Four of these stand under a robot track and join its two beams to the floor jacks; with 150 tracks a year that makes 600. From the plate's middle, the beams are 120 wide and centred at ±250 mm. Each is held between two 30 mm wide blocks, whose M10 screws come from above at ±175 and ±325 along the plate and at 0 and ±66 across it. Jack screws M24 x 2 carry the plate at ±368. Deck posts stand at ±125, each held by an M12 screw from below. The worst load is 4.4 kN at 240 mm to one side. Both beams must lie in one plane, since rails run on them. The shop floor is damp with coolant.

A flat shape with a few holes suits laser-cut S235, 850 x 165 x 20 mm, zinc-plated. Cut plate isn't flat enough for rails, so two seats are milled 1 mm deep in one holding. They are 182 wide, which takes beam and blocks with 1 mm to spare at each side. The jacks screw straight into the plate, and 20 mm gives M24 x 2 ten turns. For strength I look at the row of three M10 holes at 175. With 4.4 kN on the other side, the jack on this side carries 0.77 kN, 543 mm from the far row of holes, which makes 415 N m. The 135 mm of steel left, 19 thick, sees 51 MPa. Stiffness is the weaker point: with both beams loaded, the plate can sag a few tenths of a millimetre under them. The corners are cut off by 10 mm.

The model, in CadQuery:

```python
"""Cross plate."""

import cadquery as cq

SIDES = (-1, 1)
CLEAR = {4: 4.5, 5: 5.5, 6: 6.6, 8: 9, 10: 11, 12: 13.5, 16: 17.5}
BEAM_W = 120
BEAM_X = 250
CROSS_L, CROSS_W, CROSS_T, CROSS_CORNER = 850, 165, 20, 10
FOOT_W = 30
FOOT_PITCH = 66
CROSS_SEAT_W, CROSS_SINK = BEAM_W + 2 * FOOT_W + 2, 1  # both beams' seats are milled in one holding, so that the rails lie in one plane
FOOT_XS = [s * (BEAM_X + t * (BEAM_W + FOOT_W) / 2) for s in SIDES for t in SIDES]
FOOT_HOLES = [k * FOOT_PITCH for k in (-1, 0, 1)]
JACK_X = 368
JACK_D = 24
POST_X = 125


def slab(width, length, height, corner):
    """A plate on z = 0 with its corners cut off."""
    return (
        cq.Workplane("XY")
        .box(width, length, height, centered=(True, True, False))
        .edges("|Z")
        .chamfer(corner)
    )


result = (
    slab(CROSS_L, CROSS_W, CROSS_T, CROSS_CORNER)
    .faces(">Z")
    .workplane(origin=(0, 0, CROSS_T))
    .pushPoints([(s * BEAM_X, 0) for s in SIDES])
    .rect(CROSS_SEAT_W, CROSS_W)
    .cutBlind(-CROSS_SINK)
    .pushPoints([(x, y) for x in FOOT_XS for y in FOOT_HOLES])
    .hole(10)
    .pushPoints([(s * JACK_X, 0) for s in SIDES])
    .hole(JACK_D)
    .pushPoints([(s * POST_X, 0) for s in SIDES])
    .hole(CLEAR[12])
)
```
